The outer ends of a track's shafts and rollers need a common support on a cleaning robot, 300 a year, outdoors and wet. From a datum midway between the axles, along and up: a bearing holder at (242.5, 0) has a 32 mm pilot and two M5 screws 48 mm apart along the track; an axle's M8 screw slides 15 mm about (-242.5, 0), pushed from a block with two M4 screws at (-192, ±10.5); and nine M6 posts end at (0, -37.2), (±138, -37.2), (±125, 0), (±152, 31) and (±62, 35). Each axle brings up to 400 N along the track, the glass is 77 mm below, an 8 mm screwdriver must pass above at ±60 and ±180, centred 57 mm up, and a safety rope of 12 mm needs somewhere to go through.

All interfaces lie in one plane, so the support is a flat plate: 6 mm 6061, which stands the weather, laser cut. The M4 threads are tapped straight into it.

The middle is 92 mm high, which covers the posts and leaves 5.5 mm below the lowest holes. Its top edge at 46 mm stays 7 mm under the screwdriver, and its lower edge 31 mm above the glass.

Towards the axles it narrows to a 46 mm neck with round ends, 553 mm over all. At the holder's hole the neck keeps (46 - 32.2) × 6 = 83 mm², or 77 mm² with its four edges rounded, so 400 N gives 5 MPa. The ends run 34 mm past the axles, so the outer M5 screw has 10 mm of metal beyond its centre.

A slot of 130 × 27 mm in the middle takes the rope and saves weight where no post stands. The rope is tied round the strip between the slot and the top edge. A 0.3 mm chamfer would spare a hand but not a loaded rope, which can chafe through on so sharp an edge. So the slot's rim and the outline are rounded to 2.5 mm on both faces after the laser cut. The rounding goes all the way round, as the top edge runs into the rest of the outline without a corner. Below the lowest holes it leaves 3 mm flat, and the heads of M6 button screws need 2 mm. The axle's slot, which no rope meets, has a 0.3 mm chamfer.

CAD program (build123d, mm):

```python
"""Side plate."""

from functools import cache
from build123d import *

EDGE_BREAK = 0.3  # on plates and covers that a hand meets and the tumbler can't take
TEETH, PITCH, BELT_TEETH = 45, 10, 142
WHEEL_Y = (BELT_TEETH - TEETH) * PITCH / 4
WHEEL_R = 70.7
BELT_TOOTH = (5.3, 3.5, 2.5)  # T10 tooth: root, tip, height
PLATE_T = 6
PLATE_HALF = 46
PLATE_BODY = 160
PLATE_NECK = 186
NECK_HALF = 23
PLATE_PAST = 34
PLATE_SLOT = (130, 27)
PLATE_SLOT_UP = 4
ROPE_ROUND = 2.5  # on the edges that a loaded safety rope bends round
ROLLER_D = 62
ROLLER_DROP = WHEEL_R - BELT_TOOTH[2] - ROLLER_D / 2
ROLLER_AXLES = [(y, -ROLLER_DROP) for y in (-138, 0, 138)]  # (place along the plate, height above the wheel axles)
TIES, TOP_TIES = [(-152, 31), (152, 31), (-125, 0), (125, 0)], [(-62, 35), (62, 35)]
SPACERS = ROLLER_AXLES + TIES + TOP_TIES
TENSION_TRAVEL = 15
BLOCK_Y = -192
BLOCK_PITCH = 21
COLLAR_BORE = 8.5
BLOCK_HOLES = [(BLOCK_Y, s * BLOCK_PITCH / 2) for s in (-1, 1)]
HOLDER_PILOT = 32
HOLDER_PITCH = 48
CLEAR = {3: 3.4, 4: 4.5, 5: 5.5, 6: 6.6, 8: 9}
PLAY = 0.2


def cut_edges(sheet):
    """The edges of the outline and of all openings but round holes, on both faces of a flat or folded sheet."""
    faces_at, edges = {}, []
    for face in sheet.faces():
        for edge in face.edges():
            faces_at.setdefault(edge, []).append(face)
    skin = list(sheet.faces().sort_by(SortBy.AREA)[-2:])
    for face in skin:
        for edge in face.edges().filter_by(lambda e: not e.is_closed):
            beyond = next(f for f in faces_at[edge] if f != face)
            if beyond.normal_at(edge @ 0.5).dot(face.normal_at(edge @ 0.5)) < 0.5:
                edges.append(edge)
            elif beyond not in skin:
                skin.append(beyond)
    return edges


def edges_broken(sheet):
    with BuildPart() as part:
        add(sheet)
        chamfer(cut_edges(part.part), EDGE_BREAK)
    return part.part


HOLDER_HOLES = [(-HOLDER_PITCH / 2, 0), (HOLDER_PITCH / 2, 0)]


@cache
def side_plate_as_cut():
    """Lies on x = length, y = height above the axles."""
    end = WHEEL_Y + PLATE_PAST
    with BuildPart() as plate:
        with BuildSketch() as sketch:
            SlotOverall(2 * end, 2 * NECK_HALF)
            half = [(PLATE_BODY, -PLATE_HALF), (PLATE_NECK, -NECK_HALF), (PLATE_NECK, NECK_HALF), (PLATE_BODY, PLATE_HALF)]
            Polygon(*half, *[(-x, -y) for x, y in half], align=None)
            fillet(sketch.vertices().filter_by(lambda v: abs(v.X) < PLATE_NECK + 1), 15)
            with Locations((0, PLATE_SLOT_UP)):
                SlotOverall(*PLATE_SLOT, mode=Mode.SUBTRACT)
            with Locations(*SPACERS):
                Circle(CLEAR[6] / 2, mode=Mode.SUBTRACT)
            with Locations((WHEEL_Y, 0)):
                Circle((HOLDER_PILOT + PLAY) / 2, mode=Mode.SUBTRACT)
                with Locations(*HOLDER_HOLES):
                    Circle(CLEAR[5] / 2, mode=Mode.SUBTRACT)
            with Locations((-WHEEL_Y, 0)):
                SlotCenterToCenter(TENSION_TRAVEL, COLLAR_BORE, mode=Mode.SUBTRACT)
            with Locations(*BLOCK_HOLES):
                Circle(4 / 2, mode=Mode.SUBTRACT)
        extrude(amount=PLATE_T)
    return plate.part


@cache
def make_side_plate():
    """The safety rope is tied round the strip between the slot and the top edge, so outline and slot are rounded; the axle's slot is only broken."""
    with BuildPart() as plate:
        add(side_plate_as_cut())
        fillet([edge for edge in cut_edges(plate.part) if ((edge @ 0.5) - Vector(-WHEEL_Y, 0)).length > TENSION_TRAVEL], ROPE_ROUND)
    return edges_broken(plate.part)


result = make_side_plate()
```
